Dust must be kept off a motor's optical encoder by a cover over its circuit board. The board's rear face is z = 0, and the board is round, 46 mm across and 1.6 mm thick, on an encoder body of the same diameter. The body's wall has two windows, at 37 and 307 degrees, 4 mm wide at the bottom and reaching from z = -1.6 to z = -9.6; a key locks the code disc's hub through them before the cover goes on, and the cover must then close them. Two 2.2 mm screws at 0 and 180 degrees, 19.8 mm from the axis, hold cover and board to the body together. At 90 and 270 degrees, bays 14 mm wide start 18.2 mm from the axis. They must stay open from behind, since the encoder is adjusted and locked there last. A socket 17 mm wide and 3.2 mm high lies on the board from 4.3 to 9.7 mm towards 90 degrees, and its plug goes in from that side. The motor's cover leaves 52 mm across; beyond z = 7 lies a looped lead. It is 105 °C in there. 30,000 a year.

A thin cup with openings, at 105 °C, suits an injection moulding in PBT-GF30, which keeps its shape at that heat.

The walls are 1.2 mm. Inside, the cup is 0.2 mm larger in radius than the board, with 4 mm of height over it, so the 3.2 mm socket fits below the roof. The roof ends at z = 5.2. A skirt reaches 9.6 mm forward, past the board's edge and 8 mm down over the body, to the lower edges of the body's two windows. A skirt of 6 mm would leave the lowest 3.6 mm of them open, and dust would have a straight way into the encoder there. At 49.1 mm across, the skirt still fits the motor's cover. At the cup's own openings, the bays and the plug's window, dust still has a straight way in under the roof, on to the board.

At each screw a boss comes down from the roof to the board. The screw then clamps boss, board and body in one line and does not bend the roof.

The two bays are cut through roof and skirt, so a key reaches the locking screws with the cup on. For the plug, a window 18.6 mm wide starts 8.3 mm from the axis and opens to the side. Bays and window widen towards the rear, and the walls have 1 degree of draft, so cavity and core part without slides.

The model, in FreeCAD:

```python
"""Encoder shell. A dust cup; its two bosses hold the board down, and the plug goes in through its window."""

import math
import FreeCAD as App
import Part
from FreeCAD import Vector

FRAME = 60
HALF = FRAME / 2
MOULD_DRAFT = 1
ENCODER_D = 46
ENCODER_SCREW_ANGLES = (90, 270)
BAY_W = 14
BAY_Y = 18.2
POST_R = 19.8
BOARD_HOLE = 2.4
SHELL_SKIRT, SHELL_ROOM, SHELL_T = 9.6, 4, 1.2  # the skirt reaches the lower edges of the body's windows
SOCKET_Y = 7
SOCKET_W = 17

ORIGIN = Vector(0, 0, 0)
AXIS = Vector(0, 0, 1)


def tan(angle):
    return math.tan(math.radians(angle))


def outline(half, near, far, radius, z):
    """A rectangle from y = near to y = far, with its two near corners rounded."""
    x, y = half - radius, near + radius
    d = radius * math.sqrt(0.5)
    return Part.Wire([
        Part.LineSegment(Vector(-x, near, z), Vector(x, near, z)).toShape(),
        Part.Arc(Vector(x, near, z), Vector(x + d, y - d, z), Vector(half, y, z)).toShape(),
        Part.LineSegment(Vector(half, y, z), Vector(half, far, z)).toShape(),
        Part.LineSegment(Vector(half, far, z), Vector(-half, far, z)).toShape(),
        Part.LineSegment(Vector(-half, far, z), Vector(-half, y, z)).toShape(),
        Part.Arc(Vector(-half, y, z), Vector(-x - d, y - d, z), Vector(-x, near, z)).toShape(),
    ])


def flared(half, near, far, radius, z, height, angle):
    """An outline extruded upwards, growing by the angle on every side."""
    grow = height * tan(angle)
    return Part.makeLoft([
        outline(half, near, far, radius, z),
        outline(half + grow, near - grow, far + grow, radius + grow, z + height),
    ], True, True)


def cup(r, top, radius):
    """A drafted round body from the skirt's edge to the top, with radius r at z = 0 and a rounded top edge."""
    body = Part.makeCone(r + SHELL_SKIRT * tan(MOULD_DRAFT), r - top * tan(MOULD_DRAFT),
                         SHELL_SKIRT + top, Vector(0, 0, -SHELL_SKIRT))
    return body.makeFillet(radius, [e for e in body.Edges if e.CenterOfMass.z > top - 0.01])


def shell_room():
    return cup(ENCODER_D / 2 + 0.2, SHELL_ROOM, 0.6)


def shell_windows():
    """One for the plug and its cores, and the two bays, which part the skirt."""
    top = SHELL_ROOM + SHELL_T
    window = flared(SOCKET_W / 2 + 0.8, SOCKET_Y + 1.3, HALF, 1, 0, top, 4)
    bay = flared(BAY_W / 2, BAY_Y, HALF, 1, -SHELL_SKIRT, SHELL_SKIRT + top, 3)
    return [window, *[bay.rotated(ORIGIN, AXIS, angle - 90) for angle in ENCODER_SCREW_ANGLES]]


r, top = ENCODER_D / 2 + 0.2 + SHELL_T, SHELL_ROOM + SHELL_T
shell = cup(r, top, 1.5).cut(shell_room())

boss = flared(2.4, POST_R - 2.4, r - 1.1, 2.2, 0, SHELL_ROOM + 0.2, MOULD_DRAFT)
for angle in (0, 180):
    shell = shell.fuse(boss.rotated(ORIGIN, AXIS, angle - 90))
shell = shell.removeSplitter()

for window in shell_windows():
    shell = shell.cut(window)
for x in (POST_R, -POST_R):
    shell = shell.cut(Part.makeCylinder(BOARD_HOLE / 2, top + 2, Vector(x, 0, -1)))

result = shell.removeSplitter()
Part.show(result)
```
